A satellite's reaction wheel turns at up to 6,000 rpm on two ball bearings, size 8 x 22 x 7 mm, on one shaft. This part keeps their inner races apart.

- The gap between the bearings is 8 mm. A second spacer, with a 19 mm bore, separates the outer races.
- The small difference in length between the two spacers sets the bearings' preload, and is measured for each wheel.
- The shaft is 8.006 mm in diameter. The inner races are 12.5 mm across their faces.
- A nut clamps races and spacer together on the shaft.
- It turns with the shaft and must touch nothing that stands still.
- Four per satellite, 48 a year.

Preload comes from a length difference of micrometres, so what matters is two flat, parallel ends that can be trimmed. I turn a plain stainless ring from bar, 0.05 mm too long, and lap both ends to the measured length, nominally 8 mm; a facing cut alone is only good to about 0.01 mm. Stainless steel needs no coat, which would spoil that length; passivating doesn't add to it. Under the nut the ring shortens by about 0.8 µm for each kilonewton, so the nut gets the same torque on every wheel, and the ring is left longer by that much.

The outside is 11.5 mm. That is less than the 12.5 mm inner race, so it bears on the race alone, and it leaves 3.75 mm to the standing spacer around it. The bore is 8.1 mm, so it slides over the shaft and the races do the centring. The wall is then 1.7 mm, with 52 mm² to carry the nut's clamping.

CAD program (FreeCAD, mm):

```python
"""Inner spacer."""

import FreeCAD as App
import Part
from FreeCAD import Vector

BEARING, BEARING_Z = (8, 22, 7), (10, 25)


def sleeve(outer, inner, z0, z1):
    """A plain ring."""
    body = Part.makeCylinder(outer / 2, z1 - z0, Vector(0, 0, z0))
    bore = Part.makeCylinder(inner / 2, z1 - z0, Vector(0, 0, z0))
    return body.cut(bore)


SPACER_L = BEARING_Z[1] - BEARING_Z[0] - BEARING[2]


def make_inner_spacer():
    return sleeve(11.5, BEARING[0] + 0.1, 0, SPACER_L)


result = make_inner_spacer()
Part.show(result)
```
